This is the lower half of a small quadcopter's housing; 200 a year, indoor use, as light as possible. Heights are from its underside, plan sizes from its centre, x forward.

- Circuit board, 55 mm square with 9.5 mm arms on the diagonals: underside at 2.6 mm.
- Cover, 58.5 mm square with 13 mm arms: nests inside from 4.2 mm up.
- 2 mm screws from below, 45 mm along each diagonal.
- Battery, 20 mm (x) by 45 mm: reaches up through the middle to 1.9 mm.
- Strap, 20 x 1.5 mm: runs down both sides at x = 0 and must not wander.
- Motor grommets, 19.5 mm across, at 62.5 mm on each diagonal, with leads wound beside them.
- Guard tongues, 4.4 x 1.2 mm, underside at 0.8 mm: enter along each arm to 48.5 mm and must not turn.
- To reach from below: motor plugs 27 to 41 mm along each arm, battery socket and plug at x = 20 to 27, y = -4 to 11 (to -9 while unplugging), hanging to 1.4 mm below the datum; add-on socket near (-19, -9).
- USB plug, 12.35 mm wide, at the rear.
- Radio module's antenna, 18 mm wide, at the front: sticks out to x = 33.2 mm, underside at 4.2 mm.

Two hundred a year doesn't pay for a mould, so the tray is a filament print in ABS, which is lighter than PLA. It prints on its floor without supports.

To save mass the floor is 0.6 mm and the rim is a hollow 1 mm wall. The rim closes in at 45 degrees to a lip that takes the cover with 0.4 mm of play; that slope prints unsupported.

The board rests at 2.6 mm on posts round the screws, on sills and on the battery opening's walls. Cheeks at the arms' ends centre it with 0.15 mm a side. The battery opening is 20.6 x 45.6 mm.

Each side has a loop with a 21 x 3.25 mm slot for the strap. The sills leave a 4.8 mm gap for each guard tongue, 0.2 mm a side, so the guard can't turn. The arms end on an 11.75 mm radius round each motor, which leaves 2 mm beside the grommet for the leads. Windows in the floor open onto the motor, battery and add-on plugs.

The model, in FreeCAD:

```python
"""Tray."""

import math
import FreeCAD as App
import Part
from FreeCAD import Vector

ARM = 62.5  # centre to motor axis
ARM_ANGLES = (45, -45, -135, 135)
BODY_HALF = 29.25  # the cover's outline; tray and board are offsets of it
ARM_HALF = 6.5
ARM_BLEND = 9
ARM_END_R = 11.75  # cover and tray end on this circle round each motor
LEAD_IN = 0.4
BOARD_Z = 15.6
BOARD_INSET = 1.75
BOARD_HALF = BODY_HALF - BOARD_INSET
SCREW_AT = 45
TRAY_Z, TRAY_TOP = 13, 18.6
TRAY_RIM, TRAY_PLAY, TRAY_EDGE_R = 2.5, 0.4, 0.8
TRAY_FLOOR, TRAY_WALL, TRAY_RIB, TRAY_LIP_H = 0.6, 1, 1.4, 1.2  # the rim is hollow under its lip
TRAY_HALF, TRAY_REACH = BODY_HALF + TRAY_RIM, 54
LOOP_W, LOOP_OUT, LOOP_TOP, LOOP_SLOT_W, LOOP_SLOT_OUT = 24, 37, 17.6, 21, 35
POST_D, POST_HOLE, SILL_L, SILL_SETBACK = 5, 2.6, 15.2, 0.3  # the board lies on these
CHEEK_L, CHEEK_H, CHEEK_PLAY = 4, 1.2, 0.15  # two cheeks at each arm's end pilot the board
PLUG_BAY, EXPANSION_WINDOW = (20.5, 0, 15, 27), (-18.6, 0, 13, 26)  # x, y, length, width
SOCKET_WINDOW, SOCKET_WINDOW_W = (26.2, 42), (8.8, 11)  # from and to along each arm, and the width there
WINDOW_R = 0.8
MODULE_WINDOW_W = 19.6
USB_WINDOW_W = 13.2
TONGUE_W = 4.4
TONGUE_REACH = 14
TONGUE_PLAY = 0.2
A30_X = 23.5
CELL_L = 45
CELL_W = 20
CELL_PLAY = 0.3


def arms(shape, along):
    """Copies of a shape on all arms: its x points outward, y to the arm's left."""
    moved = shape.translated(Vector(along, 0, 0))
    return [moved.rotated(Vector(0, 0, 0), Vector(0, 0, 1), angle) for angle in ARM_ANGLES]


def outline(grow, z=0.0):
    """The body and its four arms in plan, grown from the cover's outline."""
    half, arm_half, blend = BODY_HALF + grow, ARM_HALF + grow, ARM_BLEND - grow
    # Centre of the blend between the body's side and the arm's left flank
    cx = half * math.sqrt(2) - arm_half + blend * math.tan(math.radians(22.5))
    cy = arm_half + blend
    flank = [(cx + blend * math.cos(math.radians(a)), cy - blend * math.sin(math.radians(a))) for a in (135, 112.5, 90)]
    flank.append((ARM + grow, arm_half))
    points = []
    for angle in sorted(ARM_ANGLES):
        turn = App.Rotation(Vector(0, 0, 1), angle)
        for x, y in [(x, -y) for x, y in flank] + flank[::-1]:
            points.append(turn.multVec(Vector(x, y, z)))
    edges = []
    for i in range(0, len(points), 8):
        p = points[i:i + 8] + [points[(i + 8) % len(points)]]
        edges.append(Part.Arc(p[0], p[1], p[2]).toShape())
        edges += [Part.LineSegment(p[j], p[j + 1]).toShape() for j in (2, 3, 4)]
        edges.append(Part.Arc(p[5], p[6], p[7]).toShape())
        edges.append(Part.LineSegment(p[7], p[8]).toShape())
    return Part.Wire(edges)


def plate(grow, thickness):
    """The grown outline as a plate on z = 0."""
    return Part.Face(outline(grow)).extrude(Vector(0, 0, thickness))


def block(x, y, length, width, thickness):
    """A box on z = 0 that starts at x and is centred on y."""
    return Part.makeBox(length, width, thickness, Vector(x, y - width / 2, 0))


def rounded(solid):
    """The solid with its upright edges rounded."""
    return solid.makeFillet(WINDOW_R, [e for e in solid.Edges if e.BoundBox.ZLength > 1])


def windows(rows, thickness):
    """Rounded openings from rows of x, y, length and width."""
    return [rounded(block(x - length / 2, y, length, width, thickness)) for x, y, length, width in rows]


height, seat = TRAY_TOP - TRAY_Z, BOARD_Z - TRAY_Z
hollow, lip = TRAY_RIM - TRAY_WALL, TRAY_TOP - TRAY_Z - TRAY_LIP_H
pocket = (CELL_W + 2 * CELL_PLAY, CELL_L + 2 * CELL_PLAY)

flank = [(along, width / 2) for along, width in zip(SOCKET_WINDOW, SOCKET_WINDOW_W)]
corners = [Vector(x, -y, 0) for x, y in flank] + [Vector(x, y, 0) for x, y in flank[::-1]]
socket_window = rounded(Part.Face(Part.makePolygon(corners + corners[:1])).extrude(Vector(0, 0, height)))

cheek = block(-CHEEK_L, 0, CHEEK_L, TRAY_WALL + LEAD_IN, seat + CHEEK_H)
cheek = cheek.makeChamfer(LEAD_IN, [
    e for e in cheek.Edges
    if e.CenterOfMass.z > seat + CHEEK_H - 0.01 and e.BoundBox.XLength > CHEEK_L / 2
])

tray = plate(TRAY_RIM, height)
tray = tray.makeFillet(TRAY_EDGE_R, [e for e in tray.Edges if e.CenterOfMass.z > height - 0.01])

# The room inside, which narrows at 45 degrees to the lip that takes the cover
sections = (
    (TRAY_FLOOR, hollow),
    (lip - hollow + TRAY_PLAY, hollow),
    (lip, TRAY_PLAY),
    (height - LEAD_IN, TRAY_PLAY),
    (height, TRAY_PLAY + LEAD_IN),
)
tray = tray.cut(Part.makeLoft([outline(grow, z) for z, grow in sections], True, True))

# Strap loops
loop_h = LOOP_TOP - TRAY_Z
loop_in = TRAY_HALF - TRAY_WALL + 0.1
loop = rounded(Part.makeBox(LOOP_W, LOOP_OUT - loop_in, loop_h, Vector(-LOOP_W / 2, loop_in, 0)))
loop = loop.cut(Part.makeBox(LOOP_SLOT_W, LOOP_SLOT_OUT - TRAY_HALF, loop_h, Vector(-LOOP_SLOT_W / 2, TRAY_HALF, 0)))
tray = tray.fuse([loop, loop.rotated(Vector(0, 0, 0), Vector(0, 0, 1), 180)])

# The rim is closed at the arms' ends
ends = Part.makeCompound(arms(Part.makeCylinder(ARM_END_R + TRAY_WALL, lip), ARM))
ends = ends.common(plate(TRAY_RIM - TRAY_WALL / 2, lip)).cut(plate(TRAY_PLAY + 0.1, lip))
tray = tray.fuse(ends)

# The board lies on sills at the arms' ends, each with a gap for the guard's tongue, on the sill under the USB socket,
# on posts round the screws, on the walls of the cell's pocket, and on ribs that tie the rim to the posts and to the pocket
sill = Part.makeCylinder(TONGUE_REACH + LEAD_IN, seat)
sill = sill.cut(block(-1.5 * TONGUE_REACH, 0, 3 * TONGUE_REACH, TONGUE_W + 2 * TONGUE_PLAY, seat))
supports = [block(-pocket[0] / 2, 0, pocket[0], pocket[1] + 2 * TRAY_WALL, seat)]
for end_sill in arms(sill, ARM):
    supports += end_sill.Solids
supports.append(block(SILL_SETBACK + TRAY_WALL - BOARD_HALF - TRAY_HALF, 0, TRAY_HALF, SILL_L, seat))
supports += arms(Part.makeCylinder(POST_D / 2, seat), SCREW_AT)
supports += arms(block(-TRAY_RIB / 2, 0, TRAY_RIB, 2 * (ARM_HALF + TRAY_RIM), seat), SCREW_AT)
for side in (-1, 1):
    supports.append(block(pocket[0] / 2, side * (PLUG_BAY[3] + TRAY_RIB) / 2, TRAY_HALF, TRAY_RIB, seat))
    wall_x = side * (pocket[0] + TRAY_WALL) / 2
    supports.append(block(wall_x - TRAY_WALL / 2, 0, TRAY_WALL, 2 * TRAY_HALF, seat))
supports = supports[0].multiFuse(supports[1:]).common(plate(TRAY_RIM - TRAY_WALL / 2, seat))
tray = tray.fuse(supports)

cheek_y = ARM_HALF - BOARD_INSET + CHEEK_PLAY + (TRAY_WALL + LEAD_IN) / 2
cheeks = []
for y in (-cheek_y, cheek_y):
    cheeks += arms(cheek.translated(Vector(0, y, 0)), ARM - ARM_END_R + CHEEK_L / 2)
tray = tray.fuse(cheeks)

# Arm ends, gaps for antenna and USB plug, screw holes, the cell's pocket, and windows for the sockets
openings = arms(Part.makeCylinder(ARM_END_R, height), ARM)
openings += arms(block(TRAY_REACH - ARM, 0, 2 * (ARM - TRAY_REACH), 2 * ARM_END_R, height), ARM)
openings.append(block(A30_X, 0, TRAY_HALF, MODULE_WINDOW_W, height))
openings.append(block(SILL_SETBACK - BOARD_HALF - TRAY_HALF, 0, TRAY_HALF, USB_WINDOW_W, height))
openings += arms(Part.makeCylinder(POST_HOLE / 2, height), SCREW_AT)
openings += arms(socket_window, 0)
openings += windows([(0, 0, *pocket), PLUG_BAY, EXPANSION_WINDOW], height)
tray = tray.cut(openings)

result = tray.removeSplitter()
Part.show(result)
```
